At power-up, the controller of a small robot joint must know which way to turn to find home. An inductive switch looks at the joint's wheel; this part is what it sees.

- Wheel hub: acetal, 44 mm across. The housing's bore round it is 52 mm.
- Switch: M8, flush, 2 mm nominal range, pointing at the axis with its face level with the bore. Its centre lies 9 mm from the wheel's mid-plane.
- Free room along the axis: from 6.5 to 13.5 mm from that mid-plane.
- The signal must be on at one side of home and off at the other. The joint never turns 180 degrees from home either way.
- Spray water gets in; there is no grease.
- 10 a year.

Half a ring answers the direction question with one switch: on over 180 degrees, off over the rest, with home at its edge.

The switch needs metal that it senses at full range and that stands water. Ferritic 430 stainless does both; an austenitic grade would shorten the range. At 4 mm the target is narrower than the 8 mm switch, which also costs range, so the gap is kept to 0.6 mm: the outer radius is 25.4 mm in a bore of 26 mm.

The inner radius is the hub's 22 mm, which leaves 3.4 mm of metal. Two radial 2 mm holes, at 30 and 150 degrees, take spring pins into the acetal, so nothing stands proud into the small gap.

The half ring is cut flat by laser from 4 mm sheet, drilled in a jig and tumbled to take off the burrs.

The part in CadQuery (millimetres):

```python
"""Home target 20. Z is the wheel's axis; z = 0 is the face 11 mm from the wheel's mid-plane, z = 4 the one 7 mm from it."""

import math
import cadquery as cq

CAVITY, HUB = 52, 44
TARGET_T, TARGET_GAP, TARGET_PIN, TARGET_PIN_ANGLES = 4, 0.6, (2, 8), (30, 150)  # half a ring on the wheel's hub


def polar(r, angle):
    return r * math.cos(math.radians(angle)), r * math.sin(math.radians(angle))


r = CAVITY / 2 - TARGET_GAP

target = (
    cq.Workplane("XY")
    .moveTo(r, 0)
    .threePointArc((0, r), (-r, 0))
    .lineTo(-HUB / 2, 0)
    .threePointArc((0, HUB / 2), (HUB / 2, 0))
    .close()
    .extrude(TARGET_T)
)

for angle in TARGET_PIN_ANGLES:
    plane = cq.Plane(origin=(*polar(r, angle), TARGET_T / 2), xDir=(0, 0, 1), normal=(*polar(-1, angle), 0))
    target = target.cut(cq.Workplane(plane).circle(TARGET_PIN[0] / 2).extrude(r - HUB / 2 + 0.5))

result = target
```
